Clear plastic tubes full of rubber trim lie across the front of a cart. Each tube rests in two fixed half-round saddles; the part wanted is the removable half that holds the tube in its saddle.

Measured from the tube's axis:
- Tube: 110 mm outside diameter, 3 mm wall, about 2 kg with its load.
- The saddle has a flat ear above and one below, each with an M5 thread 68 mm from the axis. The ears' faces stand 1 mm behind the plane through the axis.
- The next tube's axis is 170 mm away, with the same clamp.
- Screw heads are 9.5 mm across.
- The tube must not slide or turn when the cart jolts, nor be dented.
- It is fitted from the front with one hand.
- The yearly need is 400.

To grip, the two halves must not touch. I set this half's ears 1 mm in front of the axis plane, which leaves 2 mm between the pairs of ears, so the screws always squeeze the tube.

The band is a strip of DC01, 20 mm wide and 3 mm thick. It is laser-cut, then pressed between a punch and a die that form the ears and the tube's 55 mm radius together. Rolls won't do: the arc starts less than 4 mm from each fold, and the ears would foul them. It wraps 160°, which spreads the grip instead of pinching a thin plastic wall at one spot.

Each ear has about 16 mm of flat, so the 9.5 mm screw head at 68 mm sits clear of the bend. The 5.5 mm holes let the band go on easily over two threads 136 mm apart. The ears end 77 mm from the axis, which leaves 16 mm to the next clamp. The folds have an inner radius of 3 mm, equal to the thickness.

The model, in FreeCAD:

```python
"""Clamp band. The tube's axis is x. The band is drawn on the +y side, behind the tube, and is turned half round about z to fit in front."""

import math
import FreeCAD as App
import Part
from FreeCAD import Vector

TUBE_D = 110
BAND_W, BAND_T, BAND_GAP, EAR_HOLE, EAR_END = 20, 3, 2, 68, 77
CLEAR = {3: 3.4, 4: 4.5, 5: 5.5, 6: 6.6, 8: 9, 10: 11}  # clearance holes
X, Y = Vector(1, 0, 0), Vector(0, 1, 0)
SIDES = (-1, 1)


def holes(piece, d, spots, way, length=60):
    """Holes through the piece in work, each centred on its spot."""
    return piece.cut([Part.makeCylinder(d / 2, length, spot - way * (length / 2), way) for spot in spots])


def turn(v, angle):
    """The vector turned about x."""
    return App.Rotation(X, angle).multVec(v)


def band(start, heading, moves, t):
    """The section of a strip t thick, square to x. Its middle runs from start: a number is a straight, a pair a bend of (degrees to the left, inner radius)."""
    spot, way, flanks = start, turn(Y, heading), ([], [])
    caps = []
    for move in moves:
        left = turn(way, 90)
        ends = [spot + left * (side * t / 2) for side in SIDES]
        if not caps:
            caps.append(Part.makeLine(*ends))
        if isinstance(move, tuple):
            angle, r = move
            pivot = spot + left * math.copysign(r + t / 2, angle)
            for flank, p in zip(flanks, ends):
                middle, end = [pivot + turn(p - pivot, angle * share) for share in (0.5, 1)]
                flank.append(Part.Arc(p, middle, end).toShape())
            spot, way = pivot + turn(spot - pivot, angle), turn(way, angle)
        else:
            for flank, p in zip(flanks, ends):
                flank.append(Part.makeLine(p, p + way * move))
            spot = spot + way * move
    left = turn(way, 90)
    caps.append(Part.makeLine(*[spot + left * (side * t / 2) for side in SIDES]))
    return Part.Face(Part.Wire([*flanks[0], caps[1], *reversed(flanks[1]), caps[0]]))


hole = CLEAR[5]

ear, wrap, knee = (BAND_GAP + BAND_T) / 2, 80, 1.5 * BAND_T
big, a = (TUBE_D + BAND_T) / 2, math.radians(wrap)
lead = (big * math.cos(a) - ear - knee * (1 - math.cos(a))) / math.sin(a)
flat = EAR_END - (big + knee) * math.sin(a) - lead * math.cos(a)
moves = [flat, (-wrap, BAND_T), lead, (2 * wrap, TUBE_D / 2), lead, (-wrap, BAND_T), flat]
half = band(Vector(-BAND_W / 2, ear, -EAR_END), 90, moves, BAND_T).extrude(X * BAND_W)
half = holes(half, hole, [Vector(0, 0, side * EAR_HOLE) for side in SIDES], Y, 20)

result = half
Part.show(result)
```
